A prosthetic knee's circuit board needs a watertight seat that also holds an angle reader steady in front of its magnetic scale. Take the board's underside as datum, on its centreline and 13 mm below its top edge: the board is 72 mm long and 38 wide, narrowing to 27 at the bottom, and is held by four 2.2 mm tapping screws, which reach 4.9 mm behind the datum, 14 mm to each side, 9 above and 46.5 below. A metal web's seats lie 6 mm behind, through which two 2.9 mm tapping screws reach 5 mm forward, 14 mm to each side and 42 below; the reader, 7 x 12 mm, is bonded with its front face 7.3 mm behind the datum, 14 mm to the wearer's right and centred on the datum's height. A lid is bonded on 2 mm ahead of the datum, and 4,000 sets a year must survive rain and walking shocks.

Water decides the shape: no screw may pierce the shell. All six screw holes are therefore blind, 5.1 mm deep in bosses 5.5 mm across. The board's four open forward and the two for the web open backward, each with 0.9 mm left at its end.

The shell is a shallow dish with 1.1 mm walls and 0.3 mm of play round the board. Its rim stands 2 mm ahead of the board's underside, where the lid is bonded.

Behind the floor the bosses continue to the web's plane, 6 mm back, and two long ribs rest there too, so that the screws pull the tray against a broad footing. Three short cross ribs reach 7.3 mm back and give the reader its bonding face.

PC-ABS moulds these thin ribs well and bonds easily. The tray parts at its rim with 1.5 degrees of draft, and core pins form the holes.

CAD program (build123d, mm):

```python
"""Board tray. The origin is the brief's datum; z points forward, y up and x to the wearer's left."""

import math
from build123d import *

def tan(degrees):
    return math.tan(math.radians(degrees))


AXIS_X = -5  # the knee axis lies behind the load line, so that standing holds it straight
DRAFT = 1.5
MOULD_ROUND = 0.6
BARREL_R = 21
WEB_FRONT = 24.5
RAIL_IN, RAIL_OUT, TRAY_BOSS, TRAY_THREAD = 10.5, 17.5, 5.5, 5.1
RAIL_Y = (RAIL_IN + RAIL_OUT) / 2
CARRIER_X = WEB_FRONT
TRAY_SCREW_Z = -42
BOARD_X = 30.5
BOARD_W = 38
BOARD_TOP = 13
BOARD_L = 72
BOARD_EDGE = [(BOARD_W / 2, BOARD_TOP), (BOARD_W / 2, -30), (17, -49), (13.5, BOARD_TOP - BOARD_L)]
BOARD_SCREWS = [(side * RAIL_Y, z) for side in (-1, 1) for z in (9, -46.5)]
TRAY_X = 28.2
TRAY_RIM = 32.5
TRAY_WALL = 1.1
TRAY_PLAY = 0.3
READER_H = 12
READER_T = 5.7
SCALE_T = 1
READER_X = AXIS_X + BARREL_R + SCALE_T + 0.5
UP = Align.CENTER, Align.CENTER, Align.MIN
DOWN = Align.CENTER, Align.CENTER, Align.MAX


def boss(d, start, end, mode=Mode.ADD):
    """A round feature along z, at each place in force."""
    with Locations((0, 0, min(start, end))):
        Cylinder(d / 2, abs(end - start), align=UP, mode=mode)


def cored(d, start, end):
    """A moulded hole along z, which narrows from its start, at each place in force."""
    radii = d / 2, d / 2 - abs(end - start) * tan(DRAFT / 2)
    with Locations((0, 0, min(start, end))):
        Cone(*(radii if start < end else radii[::-1]), abs(end - start), align=UP, mode=Mode.SUBTRACT)


SIDES = 1, -1


def board_outline(grow=0.0):
    with BuildSketch(mode=Mode.PRIVATE) as outline:
        Polygon(*[(-x, y) for x, y in BOARD_EDGE], *reversed(BOARD_EDGE), align=None)
        if grow:
            offset(amount=grow, kind=Kind.INTERSECTION)
    return outline.sketch


# Drawn with the board's underside at z = 0. Two screws draw its bosses and ribs against the frame's web
rim, back, feet = TRAY_RIM - BOARD_X, TRAY_X - BOARD_X, CARRIER_X - BOARD_X
fixings = [(side * RAIL_Y, TRAY_SCREW_Z) for side in SIDES]
with BuildPart() as tray:
    extrude(Plane.XY.offset(rim) * board_outline(TRAY_PLAY + TRAY_WALL), back - rim, taper=DRAFT)
    fillet(edges().group_by(Axis.Z)[0], TRAY_WALL)
    extrude(Plane.XY.offset(rim) * board_outline(TRAY_PLAY), back + TRAY_WALL - rim, taper=DRAFT, mode=Mode.SUBTRACT)
    fillet(edges(Select.LAST).group_by(Axis.Z)[0], MOULD_ROUND)
    with Locations(*BOARD_SCREWS, *fixings):
        boss(TRAY_BOSS, back, 0)
        with Locations((0, 0, back)):
            Cone(TRAY_BOSS / 2 - 0.1, TRAY_BOSS / 2, back - feet, align=DOWN)
    with BuildSketch(Plane.XY.offset(back)):
        with Locations(*((x, y + TRAY_BOSS / 3) for x, y in fixings)):
            Rectangle(TRAY_WALL, -READER_H - TRAY_SCREW_Z, align=(Align.CENTER, Align.MIN))
    extrude(amount=feet - back, taper=DRAFT)
    with BuildSketch(Plane.XY.offset(back)):  # the angle reader is bonded on these three ribs
        with Locations((-RAIL_Y, -1)), GridLocations(0, READER_H / 3, 1, 3):
            Rectangle(RAIL_OUT - RAIL_IN, TRAY_WALL + 0.2)
    extrude(amount=READER_X + READER_T - TRAY_X, taper=DRAFT)
    fillet([edge for root in faces().sort_by(SortBy.AREA)[-1].inner_wires() for edge in root.edges()], MOULD_ROUND)
    with Locations(*BOARD_SCREWS):
        cored(1.8, 0, -TRAY_THREAD)
    with Locations(*fixings):
        cored(2.4, feet, feet + TRAY_THREAD)

result = tray.part
```
